- Holds and aims a sliding gauge bar, 48 wide and 63 deep in section, on a lathe steady rest.
- It mounts on the flat side of a steel column 100 mm thick. The bar lies against that side and slopes 15° down towards the work.
- Datum: the column's rear edge. The largest work begins 171 mm in front of it, and nothing may reach that far. Behind the edge there is free space.
- The bar goes in from the rear, where a cover may be screwed on later with M5 screws.
- Load: a hand's push, 250 N.
- Coolant and chips must be able to run out.
- 25 a year.

The column's side can serve as the fourth wall, so the part is a plain channel: one block of S355, 159 × 88 × 77, milled out from the mounting side. The passage is 50 × 65, which gives the bar 2 mm each way. Both ends stay open, so coolant and chips can leave.

The two side walls are 19 thick because the mounting screws run down inside them. Four M8 × 80 cap screws sit in counterbores of 15 × 9 and reach 12 mm into the column. The outer wall carries no long screws and is 12.

At the rear mouth, eight M5 threads 15 deep follow the rim, three in each side wall and two in the outer wall. Tilted by 15°, the front corner ends 165 mm from the column's rear edge, 6 short of the work.

On its own, the channel guides the bar but does not hold it. A slope of 15° needs a friction of 0.27 to keep the bar still, and oiled steel gives 0.1 to 0.15, so the bar could slide out of the open front into the turning work. The outer wall therefore has an M10 thread right through, on its centre line and 95 from the rear mouth, for a brass-tipped hand screw that clamps the bar against the column. At 5 N·m the screw presses with about 2500 N; with a friction of 0.1 on two faces that holds 500 N, enough for the hand's push of 250 N and the bar's own weight. With the screw loose only the hand holds the bar, so the lathe is stopped before the bar is moved.

The part in CadQuery (millimetres):

```python
"""Side pocket, drawn without its tilt.

The origin is the middle of the rear mouth, on the column's rear edge. X runs down the passage
towards the work, Z away from the column's side.
"""

import cadquery as cq

POCKET_L, POCKET_H, POCKET_W, POCKET_WALL, POCKET_SIDE = 159, 88, 77, 19, 12
WALL_MID = (POCKET_H - POCKET_WALL) / 2
POCKET_BOLT, POCKET_SINK = (8, 80), (15, 9)
POCKET_BOLTS = [(x, side * WALL_MID) for x in (60, 130) for side in (-1, 1)]
RIM_SCREW = (5, 30)
RIM_HOLES = [(side * WALL_MID, 17 + 19 * i) for i in range(3) for side in (-1, 1)] + [(y, POCKET_W - POCKET_SIDE / 2) for y in (-13, 13)]
HAND_SCREW, HAND_SCREW_AT = 10, (95, 0)  # thread right through the outer wall; the screw clamps the bar against the column
CLEAR = {8: 9, 10: 11, 12: 13.5, 20: 22}
PITCH = {5: 0.8, 6: 1, 8: 1.25, 10: 1.5, 12: 1.75, 20: 2.5, 24: 3}
TAPPED = {"pocket": 16, "rim": 15, "plate": 23, "guide": 20, "eye": 35, "button": 19, "nipple": 8}  # depth of thread
FROM_X = (False, True, False)


def tapped(plane, points, d, deep):
    """A blind thread, with the run-out of its tap drill."""
    thread = cq.Workplane(plane).pushPoints(points).circle(d / 2).extrude(deep)
    drill = cq.Workplane(plane).pushPoints(points).circle((d - PITCH[d]) / 2).extrude(deep + 2 * PITCH[d])
    return thread.union(drill)


pocket = (
    cq.Workplane("XY")
    .box(POCKET_L, POCKET_H, POCKET_W, centered=FROM_X)
    .cut(cq.Workplane("XY").box(POCKET_L, POCKET_H - 2 * POCKET_WALL, POCKET_W - POCKET_SIDE, centered=FROM_X))
    .faces(">Z")
    .workplane(origin=(0, 0, POCKET_W))
    .pushPoints(POCKET_BOLTS)
    .cboreHole(CLEAR[POCKET_BOLT[0]], POCKET_SINK[0], POCKET_SINK[1])
    .pushPoints([HAND_SCREW_AT])
    .hole(HAND_SCREW)
    .cut(tapped("YZ", RIM_HOLES, RIM_SCREW[0], TAPPED["rim"]))
)

result = pocket
```
